- Needed: 300 a year, for a small indoor cart with a 1.5 mm steel deck.
- It supports the rear half of the deck and spreads the forces of two swivel castors into it.
- Datum: middle of the deck's underside; x right, y to the rear, z up.
- Castors: pivots at x ±159, y 107. Each is held by four M6 screws from above, 34 mm apart in x and 48 mm in y, into spacers below.
- Each castor pushes up with as much as 300 N, up to 20 mm off its pivot.
- The side skirts' inner faces are at x ±208.5, with a 1.5 mm inner bend radius at the deck. The part may be joined to deck and skirts for good.
- The deck has 3.5 mm holes at x ±142, y 107, free for locating.
- A battery and a circuit board fill the space ahead of y 53.

Screwed to the deck alone, each castor would work a 1.5 mm sheet with 300 N and a 6 N m tilting moment. The stiffener puts 2.5 mm of S235 under the screws and ties it to a leg that runs from skirt to skirt.

It is an angle with one fold. The leg stands at y 69, just behind the battery, and is 17 mm deep. The flange is only 13 mm wide in the middle, which saves weight. Beyond x ±130 it widens to a seat that reaches y 142, 11 mm past the rear screws.

The flange stops 3 mm short of each end, so it clears the bends of the deck. Below the fold, the leg goes on to the skirts, with 0.5 mm left for the weld.

Two 3.5 mm holes match those in the deck. Pins through them place the part for welding.

The model, in CadQuery:

```python
"""Deck stiffener. Angle that leads the deck's load to the castors. Origin: the middle of the deck's underside."""

import cadquery as cq

WIDTH = 420
DEPTH = 335
SHEET = 1.5  # shell, which is the deck and its skirts; every bend's inner radius is its own sheet's thickness
CLEAR = {3: 3.4, 4: 4.5, 6: 6.6}  # clearance holes
CASTOR_X, CASTOR_Y = 159, 107
CASTOR_HOLES = (34, 48)
SPARE_X, SPARE_D = 142, 3.5
MEMBER_T, MEMBER_H, MEMBER_GAP, MEMBER_CORNER = 2.5, 17, 0.5, 3  # the corners clear the shell's bends
MEMBER_L = WIDTH - 2 * (SHEET + MEMBER_GAP)
NOTCH_R = 6
STIFFENER_Y, STIFFENER_FLANGE, SEAT_X, SEAT_Y = 69, 13, 130, 142  # its flange widens to a seat over each castor
CENTRED = (True, True, False)
SIDES = (-1, 1)


def grid(size, x=0, y=0):
    return [(x + i * size[0] / 2, y + j * size[1] / 2) for i in SIDES for j in SIDES]


CASTOR_SCREWS = [p for s in SIDES for p in grid(CASTOR_HOLES, s * CASTOR_X, CASTOR_Y)]
SPARE_HOLES = grid((2 * SPARE_X, 2 * CASTOR_Y))

t = MEMBER_T
leg = STIFFENER_Y + t / 2
notch_y = STIFFENER_Y + STIFFENER_FLANGE

# Section of the bent sheet
stiffener = (
    cq.Workplane("YZ")
    .moveTo(STIFFENER_Y, -MEMBER_H)
    .lineTo(STIFFENER_Y, -2 * t)
    .tangentArcPoint((2 * t, 2 * t))
    .lineTo(SEAT_Y, 0)
    .lineTo(SEAT_Y, -t)
    .lineTo(STIFFENER_Y + 2 * t, -t)
    .tangentArcPoint((-t, -t))
    .lineTo(STIFFENER_Y + t, -MEMBER_H)
    .close()
    .extrude(MEMBER_L / 2 - MEMBER_CORNER, both=True)
)

# What lies against the deck: a strip, and a seat with the deck's holes over each castor
notch = cq.Workplane("XY", origin=(0, notch_y, 0)).box(2 * SEAT_X, DEPTH, 2 * MEMBER_H, centered=(True, False, True))
stiffener = (
    stiffener.cut(notch)
    .edges("|Z")
    .filter(lambda e: e.Center().y > notch_y - 1)
    .fillet(NOTCH_R)
    .faces(">Z")
    .workplane(origin=(0, 0, 0))
    .pushPoints(CASTOR_SCREWS)
    .hole(CLEAR[6])
    .pushPoints([(x, y) for x, y in SPARE_HOLES if y > 0])  # pins through these place it for welding
    .hole(SPARE_D)
)

# below the bend, the leg reaches on to the skirts
skirt_leg = cq.Workplane("XY", origin=(0, leg, -MEMBER_H)).box(MEMBER_L, t, MEMBER_H - 3 * t, centered=CENTRED)

result = stiffener.union(skirt_leg)
```
